The lid of a dispenser's cabinet: it hides pipes and mains wiring, and comes off for service. Nothing heavy stands on it.

Datum: the top edges of the steel side panels, z = 0; cabinet middle x = 0; the panels' front faces y = 0. The panels are 0.8 mm thick, with outer faces at x = ±162.5 and backs at y = 266. In front, a moulded panel's rear face is at y = -0.5 and its top at z = 28, where yours should end flush. That panel's 3 mm top wall is open underneath between x = -148 and -130, and between 15 and 135, for at least 8 mm forward.

At the back stands a steel plate with its rear face at y = 265.2, reaching z = 18, with 2.6 mm pilots for 3.5 mm tapping screws at x = ±100, z = 12. Inside, a hose reaches z = 14.5. Volume: 20,000 a year.

With mains wiring underneath I choose flame-retardant ABS, moulded as an open box 325 × 267.5 × 28 mm with 2.5 mm walls. It rests on the side panels' top edges and ends flush with the front panel.

Two tongues, 16 and 110 mm wide, reach 6.5 mm forward under the front panel's top wall with 0.5 mm to spare. They hold the front edge down, so only the back needs fastening: two 4 mm holes in the rear wall, which hangs just behind the steel plate. The cover goes on by sliding forward, and two screws release it.

Four fins reach 8 mm down inside the side panels and keep the cover in line with them. Four ribs, 1.5 mm thick and 6.5 mm deep, stiffen the flat top; they stop at z = 19, clear of the hose. The walls have 0.6° of draft so that the box leaves its mould.

The part in FreeCAD (millimetres):

```python
"""Top cover. Heights are from the floor: the datum, the side panels' top edges, is at z = COVER_Z."""

import math

import FreeCAD as App
import Part
from FreeCAD import Vector

UP = Vector(0, 0, 1)
DOWN = Vector(0, 0, -1)
HANDS = (-1, 1)
DRAFT = 0.6
SIDE_T = 0.8
CLEAR = 4
WIDTH, HEIGHT, DEPTH = 325, 1260, 266
HALF = WIDTH / 2
COVER_Z = 1232
TONGUES, TONGUE_Z = ((-139, 16), (75, 110)), HEIGHT - 6  # middle and width
COVER_SCREWS = [(x, 1244) for x in (-100, 100)]


def block(at, way, w, h, length):
    """A drafted block, from its large end."""
    inset = length * math.tan(math.radians(DRAFT))
    x, z = w / 2, h / 2
    # a wedge narrows along its own y
    wedge = Part.makeWedge(
        -x, 0, -z, inset - z, inset - x, x, length, z, z - inset, x - inset
    )
    wedge.Placement = App.Placement(Vector(*at), App.Rotation(Vector(0, 1, 0), way))
    return wedge


wall, depth, height = 2.5, DEPTH + 1.5, HEIGHT - COVER_Z
middle, root = (0, 0.5 + depth / 2, COVER_Z), HEIGHT - wall + 0.5
cover = block(middle, UP, WIDTH, depth, height).cut(
    block(middle, UP, WIDTH - 2 * wall, depth - 2 * wall, height - wall)
)

# ribs, locating fins, tongues and screw holes
for x in (-55, 55):
    cover = cover.fuse(block((x, middle[1], root), DOWN, 1.5, depth - 3, 7))
for y in (60, 205):
    cover = cover.fuse(block((0, y, root), DOWN, WIDTH - 3, 1.5, 7))
    for hand in HANDS:
        cover = cover.fuse(
            block((hand * (HALF - SIDE_T - 4), y, root), DOWN, 8, 1.8, root - COVER_Z + 8)
        )
for x, w in TONGUES:
    cover = cover.cut(block((x, 0, COVER_Z), UP, w + 1, 8, TONGUE_Z - COVER_Z))
    cover = cover.fuse(block((x, -2.5, TONGUE_Z), UP, w, 9, wall))
for x, z in COVER_SCREWS:
    cover = cover.cut(
        Part.makeCylinder(CLEAR / 2, 6, Vector(x, DEPTH + 3, z), Vector(0, -1, 0))
    )

result = cover.removeSplitter()
Part.show(result)
```
